In a small two-axis stage, every guide rod lies with its ends in open plastic notches. The rods are 5 mm in diameter, ground, and do not turn. A cover closes over each end, with a level face 3.65 mm above the rod's axis, which leaves 1.15 mm above the rod.

Something has to fill that space and press the rod's end down with about 5 N, so that it neither rattles nor lifts. The heavier slide weighs about 265 g; a jolt of 5 g lifts with 13 N, or some 3 N for each of its four rod ends in mid travel, and 5.4 N on average for the nearer two at an end of travel. It carries the lighter slide; when that stands at the end of its own travel on the motor's side, the nearest rod end takes up to about 9 N.

The level face is about 4.3 mm wide at its narrowest. Moulding tolerances of 0.1 mm must not matter much. The covers are turned over during assembly, and the part must not fall off. With eight in each product, we use 240,000 a year.

A soft part suits this gap, because a rigid one would be loose or overloaded after 0.1 mm of moulding error. The pad is rubber, 1.5 mm thick, in a space of 1.15 mm. The rod squeezes it by 0.35 mm, or 23 %, and an error of 0.1 mm changes that squeeze by less than a third.

I expect about 5 N from it, against the 3 N of a jolt in mid travel. At an end of travel a jolt can exceed it, with 5.4 N on average for the nearer two and at worst about 9 N; the pad then gives a little and pushes the rod back. So the rod's end does lift for a moment, and that need is missed. To hold it against 9 N, the pad needs a harder rubber that gives about 15 N at this squeeze, of which some 9 N is left after an error of 0.1 mm; the 5 N asked for must be raised to match. The force depends on the rubber's hardness and has to be measured on a sample.

The pad is 4 mm square, so it fits across the 4.3 mm face. Being square, it can go on either way round. Corners of 0.8 mm radius suit a steel-rule die.

It is cut from self-adhesive strip. The adhesive holds it to the cover while that is turned over, and no screw or pocket is needed.

The model, in CadQuery:

```python
"""Rod pad. The origin is in the middle of the face that meets the rod, 2.15 mm above the rod's axis before the squeeze; z runs toward the cover."""

import cadquery as cq

# this pad is cut square, with no draft
ROD_PAD_W = 4
ROD_PAD_T = 1.5
ROD_PAD_R = 0.8

result = (
    cq.Workplane("XY")
    .box(ROD_PAD_W, ROD_PAD_W, ROD_PAD_T, centered=(True, True, False))
    .edges("|Z")
    .fillet(ROD_PAD_R)
)
```
